This contact joins a converter module to the rear of two copper busbars. Each carries 125 A at 12 V, with 5 A/mm² allowed.

Distances run forward from the rear bar's front face.

- Rear bar: 15 high and 35 deep; it may be bored up to 15 deep. Neighbouring pins are 13.5 apart.
- The front bar, of opposite polarity, lies from 2 to 37. The pin passes it inside an insulating sleeve with a bore of 7.15 at its narrowest.
- The seated module's rear face lies at 44. Its socket has a 7.04 bore, 20 deep, with a funnel 10 wide at the mouth, and floats by 1.
- The earth contact enters the module 18.5 before home and must lead this pin by at least 2. The signal contact enters at 7.5 and must follow it.
- Mating pushes each pin back with about 40 N, many times over its life.
- 12,000 a year, in warm dry air.

Current and the socket settle the body: 7 mm copper has 38.5 mm², so 125 A is 3.2 A/mm². The pin is turned from bar and silver-plated for a contact that is mated repeatedly.

It stands 58 mm out of the bar and so enters the module 14 mm before home, 4.5 mm after earth and 6.5 mm before the signal.

The nose tapers over 4 mm to a 3 mm tip. Against a 10 mm funnel, the tip can be 3.5 mm off centre and still enter, which covers the socket's float.

The rear end is a 12 mm long seat of 6.03 mm, pressed into a hole reamed to 6.00. It carries 4.4 A/mm². A 1 mm lead starts it straight. The step from 6.03 to 7 mm forms a shoulder on the bar's face, so the 40 N push goes into 9.9 mm² of copper, about 4 MPa, and does not drive the pin deeper.

The shoulder does nothing against the pull of unplugging, and a press fit in copper loses some of its grip as it runs warm. A plain seat overlaps the wall of the hole by only 0.015 mm and holds by friction alone. So the seat has a straight knurl from 4 to 10 mm from the rear end, 6.2 mm across, whose ridges overlap the wall by 0.1 mm and key into it.

The part in CadQuery (millimetres):

```python
"""Long pin."""

import cadquery as cq

BAR_W = 35
BAR_GAP = 2
FRONT_X = 522
REAR_X = FRONT_X + BAR_W + BAR_GAP
PIN_D = 7
PIN_SEAT_D = 6
PIN_SEAT_L = 12
PIN_TIGHT = 0.03
PIN_TIP_X = 501
PIN_NOSE, PIN_LEAD = (4, 3), (1, 0.4)  # length and tip diameter; length and depth
PIN_KNURL = (4, 10)  # from the seat's end: keeps the pin fast when it runs warm
KNURL_D, KNURL_RIDGES, RIDGE_W = 6.2, 32, 0.4  # across the crests; number of ridges; width at their roots, inside the seat
length = REAR_X - PIN_TIP_X

seat, (nose_l, nose_d), (lead_l, lead_r) = (PIN_SEAT_D + PIN_TIGHT) / 2, PIN_NOSE, PIN_LEAD
result = (
    cq.Workplane("XZ")
    .polyline([
        (0, -PIN_SEAT_L),
        (seat - lead_r, -PIN_SEAT_L),
        (seat, lead_l - PIN_SEAT_L),
        (seat, 0),
        (PIN_D / 2, 0),
        (PIN_D / 2, length - nose_l),
        (nose_d / 2, length),
        (0, length),
    ])
    .close()
    .revolve(360, (0, 0, 0), (0, 1, 0))
)
knurl = (
    cq.Workplane("XY", origin=(0, 0, PIN_KNURL[0] - PIN_SEAT_L))
    .polarArray((KNURL_D - RIDGE_W) / 2, 0, 360, KNURL_RIDGES)
    .polygon(4, RIDGE_W)  # a corner of each points outward
    .extrude(PIN_KNURL[1] - PIN_KNURL[0])
)
result = result.union(knurl)
```
